Outside a gimbal's housing a potentiometer stands on the flat rear cover, and this part covers it, holds it and lets its zero be set from outside. The potentiometer is 12.7 mm across and 7.5 mm high, and its bush is centred in the cover. Three pins stand 1.5 mm out of its back at 2 mm radius; their 0.6 mm wires need about 4 mm behind the pins to gather, and leave on the axis through a rubber grommet made for a 4 mm hole in a 1 mm wall. The cover has two M2 threads, each 11 mm from the axis and opposite each other. The drive gear's teeth can leave the zero up to 5° out either way. It sees vacuum and −70 °C, with 40 needed a year.

Holding and setting become one job if the potentiometer is bonded into the cap and the two turn together about the bush. So the foot has two ears with slots that allow 8° each way, more than the 5° asked for. Two M2 screws then lock it.

The 12.8 mm bore leaves a thin bond line round the body and is 7.5 mm deep. It then steps down to 11 mm, and that step seats the potentiometer's back. The inside ends at 13 mm, which leaves 13 − 7.5 − 1.5 = 4 mm behind the pins. A 1 mm end wall with a 4 mm hole suits the grommet.

The outside is 17 mm, so a 3.8 mm screw head on an ear clears the wall by 0.6 mm. The ears are 1.2 mm thick. The cap is turned from 6061-T6 bar from both ends; the foot is then milled to its two slotted ears, and the part is black anodised.

CAD program (FreeCAD, mm):

```python
"""Potentiometer cap."""

import math
import FreeCAD as App
import Part
from FreeCAD import Vector


def polar(r, angle, centre=(0, 0)):
    return (centre[0] + r * math.cos(math.radians(angle)), centre[1] + r * math.sin(math.radians(angle)))


def bearing_to(a, b):
    return math.degrees(math.atan2(b[1] - a[1], b[0] - a[0]))


LEAD_IN = 0.3
POT_L = 7.5
GROMMET_D = 4
CAP_D = 17
CAP_BORE = 12.8
CAP_ROOM_D = 11
CAP_L = 14
CAP_END_T = 1
CAP_EAR_T = 1.2
CAP_EAR_R = 2.4
CAP_EAR_AT = 11
CAP_TRIM = 8
CAP_SLOTS = [[(*polar(CAP_EAR_AT, a + s * CAP_TRIM), 1.2) for s in (-1, 1)] for a in (0, 180)]
CAP_FOOT = [r for slot in CAP_SLOTS for r in (*[(x, y, CAP_EAR_R) for x, y, _ in slot], (0, 0, CAP_D / 2 + 0.5))]


def outline(rounds):
    """The face inside a band laid anticlockwise round (x, y, radius)."""
    normals = [bearing_to(a, b) - math.degrees(math.acos((a[2] - b[2]) / math.dist(a[:2], b[:2])))
               for a, b in zip(rounds, rounds[1:] + rounds[:1])]
    edges = []
    for k, (x, y, r) in enumerate(rounds):
        come, go, after = normals[k - 1], normals[k], rounds[(k + 1) % len(rounds)]
        sweep = (go - come) % 360
        edges.append(Part.Arc(*[Vector(*polar(r, come + sweep * f, (x, y)), 0) for f in (0, 0.5, 1)]).toShape())
        start, end = polar(r, go, (x, y)), polar(after[2], go, after)
        edges.append(Part.LineSegment(Vector(*start, 0), Vector(*end, 0)).toShape())
    return Part.Face(Part.Wire(edges))


def slab(rounds, z0, z1):
    face = outline(rounds)
    face.translate(Vector(0, 0, z0))
    return face.extrude(Vector(0, 0, z1 - z0))


def half_section(points):
    corners = [Vector(d / 2, 0, z) for d, z in points]
    return Part.Face(Part.makePolygon(corners + corners[:1]))


def turned(points):
    """Revolves a half section of (diameter, z) about the z axis."""
    return half_section(points).revolve(Vector(0, 0, 0), Vector(0, 0, 1), 360)


CAP_INSIDE = [(CAP_BORE + 2 * LEAD_IN, 0), (CAP_BORE, LEAD_IN), (CAP_BORE, POT_L), (CAP_ROOM_D, POT_L), (CAP_ROOM_D, CAP_L - CAP_END_T)]

part = slab(CAP_FOOT, 0, CAP_EAR_T)
part = part.fuse(turned([(0, 0), (CAP_D, 0), (CAP_D, CAP_L - 0.8), (CAP_D - 1.6, CAP_L), (0, CAP_L)])).removeSplitter()
part = part.cut(turned([(0, 0), *CAP_INSIDE, (0, CAP_L - CAP_END_T)]))
part = part.cut(Part.makeCylinder(GROMMET_D / 2, CAP_L))
for slot in CAP_SLOTS:
    part = part.cut(slab(slot, 0, CAP_EAR_T))

result = part.removeSplitter()
Part.show(result)
```
